An infrared emitter (940 nm, 44° full beam) has to become a nearly parallel beam that reaches a receiver 30 m away. Your part is the lens.

Take the front face of its carrier as datum. The emitting point lies on the axis, 24.1 mm behind that face. The carrier has a round opening of 20.4 mm on the axis for light, and two ledges above and below, 24.7 mm apart face to face, that locate the lens. The carrier is 25.6 mm wide. A flat window stands 2 mm in front of the datum face and must not be touched. The lens will be bonded in place in an aiming jig. It is sheltered from water and sees -25 to +55 °C. Yearly need: 30,000.

The lens is moulded in acrylic, whose index is about 1.485 in the infrared. One surface does the work: a hyperbola facing the emitter, with a vertex radius of 20 x 0.485 = 9.7 mm. It turns light from a point 20 mm away into a parallel beam without spherical error, so the front can be flat.

The curve is 20 mm across and fits the 20.4 opening. It rises 4.1 mm behind the datum face, which puts its focus at 4.1 + 20 = 24.1 mm, on the emitter. At 20 mm the emitter's beam is about 16 mm wide, so the aperture takes in its core.

A plate 25.4 x 24.5 x 1.5 mm surrounds the curve. It gives the bond a flat seat, has 0.1 mm to each ledge and stays 0.5 mm off the window. The gate is on the plate's edge, outside the light, and wide, because the 5.6 mm middle needs long packing.

The part in CadQuery (millimetres):

```python
"""Lens. Flat toward the window, hyperbolic toward the LED: the beam leaves parallel.

z = 0 is the flat front and z runs toward the LED; the carrier's front face, the datum, is at z = 1.5.
"""

from math import sqrt
import cadquery as cq

THIN = 1.5
LENS_D = 20
LENS_PLATE = (25.4, 24.5)
FOCAL = 20
INDEX = 1.485

vertex_r = FOCAL * (INDEX - 1)
sag = lambda r: r * r / (vertex_r + sqrt(vertex_r**2 + (INDEX**2 - 1) * r * r))
top = THIN + sag(LENS_D / 2)

plate = cq.Workplane("XY").rect(*LENS_PLATE).extrude(THIN).edges("|Z").fillet(0.5)
dome = (
    cq.Workplane("XZ")
    .moveTo(0, top)
    .spline(
        [(r, top - sag(r)) for r in (LENS_D / 2 * k / 8 for k in range(1, 9))],
        includeCurrent=True,
    )
    .lineTo(0, THIN)
    .close()
    .revolve(360, (0, 0, 0), (0, 1, 0))
)
lens = plate.union(dome)

result = lens
```
